A magnet rotor for 3,000 rpm needs a ring at each end of its core. The ring offers metal that can be drilled away for balancing, and it passes on the force when the core is pressed on the shaft.

The shaft seat is 25.03 across. At the front, the shaft's collar leaves exactly 5 mm for the ring. The core's end face is laminated steel, 50 across. Round it lie magnets up to 57 across, which end 0.5 short of the face and must not be pressed. Pegs stand 0.25 proud of the face on a 37 mm circle, each 2 across.

The ring must not draw flux from the magnets. It has to stay tight on the steel shaft up to 120 °C. Keep it inside 57 mm. Two a motor, 40,000 a year.

The ring must be non-magnetic and easy to drill, so it is aluminium 6061-T6, turned from tube, parted off and faced.

The outside is 54, which puts the balancing metal far out yet keeps it below the magnets' crowns. The thickness is the 5 mm that the collar leaves.

On the core side, a recess 0.5 deep and 42 across clears the pegs, which reach to 39. The ring then bears on the steel from 42 to 50. Beyond that it stands 0.5 clear of the magnets, so they take none of the pressing force.

The bore is 24.97, a 0.06 press. Aluminium outgrows steel by about 0.03 on this diameter over 100 K, so about half the grip is left at 120 °C. Both ends of the bore are chamfered by 0.5, so the ring starts straight.

The model, in OpenSCAD:

```openscad
// Balance ring.

$fn = 192;

lead_in = 0.5;
core_bore = 25;
core_fit = 0.03;
balance_d = 54;
balance_thick = 5;
balance_relief_d = 42;
balance_relief = 0.5;
balance_fit = 0.06;

balance_bore_r = (core_bore + core_fit - balance_fit) / 2;
balance_bore_cut = [
    [balance_relief_d / 2, 0],
    [balance_relief_d / 2 - balance_relief, balance_relief],
    [balance_bore_r + lead_in, balance_relief],
    [balance_bore_r, balance_relief + lead_in],
    [balance_bore_r, balance_thick - lead_in],
    [balance_bore_r + lead_in, balance_thick]
];
balance_rim_cut = [
    [balance_d / 2, balance_thick],
    [balance_d / 2, 0.3],
    [balance_d / 2 - 0.3, 0]
];

rotate_extrude()
    polygon(concat(balance_bore_cut, balance_rim_cut));
```
